A rotor arm has a box spar, 60 × 100 mm, inside a thin fairing skin, and at the inner end something must hold the skin in place around the spar. There the skin measures 140 mm wide and 182 mm high outside, is 1.2 mm thick and has 40 mm corner radii; skin and spar share a centre, and the skin narrows slowly outward. The part stands upright, while the spar rises outward at 7.3°. The spar is bent hardest just here, so nothing may weaken it or heat it. Rain that enters the arm runs down to this end and has to escape. Make 150 a year.

A flat rib cut by laser from 4 mm 6061-T6 fills the space between spar and skin. That thickness gives an edge that can be welded to the 1.2 mm skin.

The outline is 137.2 × 178.6 mm with 39.4 mm corners, just inside the skin. Each edge is set by whichever of the rib's two faces is tighter there, since the skin tapers and rises along the arm. The window for the spar is 61.2 mm wide and 102.5 mm high, of which 1.2 mm each way is the gap for adhesive. The rest of the extra height comes from the slope: a tilted 100 mm spar is 100.8 mm tall in an upright cut, and it climbs another 0.5 mm through the rib's thickness.

The gap left round the spar is for adhesive, and measures 0.6 mm a side. Extruded tube of this size may be half a millimetre oversize, and with only 0.15 mm a side it would then not enter. The wider gap admits tube up to 0.9 mm oversize, and still leaves about 0.15 mm a side. Round a tube that is as much undersize it grows to about 1 mm, so the adhesive is a gap-filling epoxy paste. A weld would soften the spar at its most stressed place, and screws would need holes in it. About 38 mm of metal remains on every side of the window, and 33 mm above the drain notch. A 12 mm round notch at the foot lets the water out.

CAD program (FreeCAD, mm):

```python
"""Root rib. x runs outward from its inner face; z is the height in the aircraft, where the spar's centre lies at 2033.5."""

import FreeCAD as App
import Part
from FreeCAD import Vector
from math import cos, hypot, radians, sin, tan

ROTOR_R = 1960
POD_Z = 2158
ROOT_X, ROOT_W, ROOT_H, ROOT_Z, KNEE_X = 250, 140, 182, 2033, 1230
FORK_W = 116
BRANCH_H = 118
ARM_EDGE = 40
ARM_T = 1.2
POD_X, POD_Y = ROTOR_R * cos(radians(30)), ROTOR_R * sin(radians(30))
FORK_X = POD_X - POD_Y / tan(radians(60))
ARM_SLOPE = (POD_Z - ROOT_Z) / (KNEE_X - ROOT_X)
SPAR = (60, 100, 5)
RIB_X = (252, 985)
RIB_T = 4
RIB_DRAIN = 12  # a notch in the foot of each rib lets water run out at the arm's root
SPAR_GAP = 0.6  # a side, for adhesive; it admits a tube up to 0.9 oversize


def stem_section(x):
    """Width, underside and top of the stem at x."""
    middle = ROOT_Z + (x - ROOT_X) * ARM_SLOPE
    high = ROOT_H + (BRANCH_H - ROOT_H) * (x - ROOT_X) / (KNEE_X - ROOT_X)
    return ROOT_W + (FORK_W - ROOT_W) * (x - ROOT_X) / (FORK_X - ROOT_X), middle - high / 2, middle + high / 2


def plate(width, height, z):
    """A block as thick as the rib, centred on y = 0 and the height z."""
    return Part.makeBox(RIB_T, width, height, Vector(0, -width / 2, z - height / 2))


x = RIB_X[0]

(_, _, top), (width, under, _) = stem_section(x), stem_section(x + RIB_T)
play = 2 * ARM_T + 0.2

rib = plate(width - play, top - under - play, (top + under) / 2)
corners = [e for e in rib.Edges if abs(e.Length - RIB_T) < 1e-6]
rib = rib.makeFillet(ARM_EDGE - ARM_T + 0.6, corners)

spar = plate(
    SPAR[0] + 2 * SPAR_GAP,
    SPAR[1] * hypot(1, ARM_SLOPE) + RIB_T * ARM_SLOPE + 2 * SPAR_GAP,
    ROOT_Z + (x + RIB_T / 2 - ROOT_X) * ARM_SLOPE,
)
drain = Part.makeCylinder(RIB_DRAIN / 2, RIB_T, Vector(0, 0, under), Vector(1, 0, 0))

result = rib.cut(spar).cut(drain)
Part.show(result)
```
